After cutting, the user turns the clipper over and smooths the nail on its underside. Your part is the rough surface that does this.

It is glued into a recess in the plastic base. The recess measures 13.7 mm across its middle and 45.5 mm long, and is 0.65 mm deep. Its long sides bow outward by 0.9 mm and its ends by 0.1 mm, and its corners have a radius of 2.25 mm. Nothing may stand proud of the base, because the fingers rest there during a cut. Leave about 0.1 mm of depth for the glue.

The load is only light rubbing by a fingernail, but the surface has to stay sharp and gets wet often. Quantity: 200,000 a year.

Sharp teeth that live in the wet point to a hardened stainless steel, here 420 strip 0.5 mm thick. The piece is blanked, struck between a toothed die and a flat punch, trimmed to outline and then hardened. One stroke forms every tooth, which suits the volume.

The outline follows the recess with 0.25 mm of play all round, so it is 13.2 x 45 mm with 2 mm corners.

The teeth are ridges 0.1 mm high at 0.2 mm pitch, slanted 15° across the plate. Striking pushes metal up as far as it sinks, so the tips rise 0.05 mm above the strip. The total is 0.55 mm, which leaves the 0.1 mm for glue with the tips level with the base.

There are 180 teeth over 36 mm, measured square to the ridges. The ends stay plain.

The part in FreeCAD (millimetres):

```python
"""File. Teeth on top; it is glued in face down."""

import FreeCAD as App
import Part
from FreeCAD import Vector

FILE = (13.2, 45, 0.9, 0.1, 2)  # width, length, bow of the sides, bow of the ends, corner radius
FILE_T = 0.5
TOOTH_H, TOOTH_PITCH, TOOTH_ANGLE, TEETH = 0.1, 0.2, 15, 180


def both_sides(points):
    """A closed outline from the points of its +x side."""
    return [*points, *((-x, y) for x, y in reversed(points))]


def cushion(width, length, side_bow, end_bow, radius, height):
    """A rectangle with bowed sides and round corners."""
    x, y = width / 2 - side_bow, length / 2 - end_bow
    outline = Part.Wire([
        Part.Arc(Vector(x, y, 0), Vector(width / 2, 0, 0), Vector(x, -y, 0)).toShape(),
        Part.Arc(Vector(x, -y, 0), Vector(0, -length / 2, 0), Vector(-x, -y, 0)).toShape(),
        Part.Arc(Vector(-x, -y, 0), Vector(-width / 2, 0, 0), Vector(-x, y, 0)).toShape(),
        Part.Arc(Vector(-x, y, 0), Vector(0, length / 2, 0), Vector(x, y, 0)).toShape(),
    ])
    solid = Part.Face(outline).extrude(Vector(0, 0, height))
    corners = [e for e in solid.Edges if e.BoundBox.ZLength > height / 2]
    return solid.makeFillet(radius, corners)


def struck_sheet():
    """The file before it is trimmed: slanted teeth, which rise as far above the strip as they sink into it, between plain ends."""
    teeth = [((k - TEETH) * TOOTH_PITCH / 2, FILE_T - (-1) ** k * TOOTH_H / 2) for k in range(2 * TEETH + 1)]
    plain = both_sides([(teeth[-1][0] + TOOTH_PITCH / 4, FILE_T), (FILE[1], FILE_T), (FILE[1], 0)])
    points = [Vector(-2 * FILE[0], y, z) for y, z in [*teeth, *plain]]
    profile = Part.Face(Part.makePolygon([*points, points[0]]))
    sheet = profile.extrude(Vector(4 * FILE[0], 0, 0))
    sheet.rotate(Vector(0, 0, 0), Vector(0, 0, 1), TOOTH_ANGLE)
    return sheet


result = cushion(*FILE, height=2 * FILE_T).common(struck_sheet())
Part.show(result)
```
